Three small marks in a row show a prosthetic foot's size and stiffness code at a glance, one short code on each.

- They stick to the top of a carbon fibre spring, 52 mm wide at that place.
- Their centres are 17.5 mm apart across the foot, the middle one on the centre line.
- A raised band crosses the foot 11 mm ahead of the centres; no mark may touch it.
- The face flexes in walking and gets wet.
- The marks need no particular way up until they are printed.
- 4,500 a year, three to a foot.

The row sets the size. At 12.5 mm across, the discs stand 5 mm apart, stay 2.25 mm inside the spring's edges and keep 4.75 mm from the raised band. That is enough margin to place them by hand.

A circle has no corners for the shell or a sock to lift, and it can be printed any way up. White self-adhesive PET film stands the wet, and at 0.2 mm it bends with the spring. One small steel-rule die cuts all three, since only the print differs.

The part in CadQuery (millimetres):

```python
"""Round label."""

import cadquery as cq

LABEL_T = 0.2
DOT_D = 12.5

result = cq.Workplane("XY").circle(DOT_D / 2).extrude(LABEL_T)
```
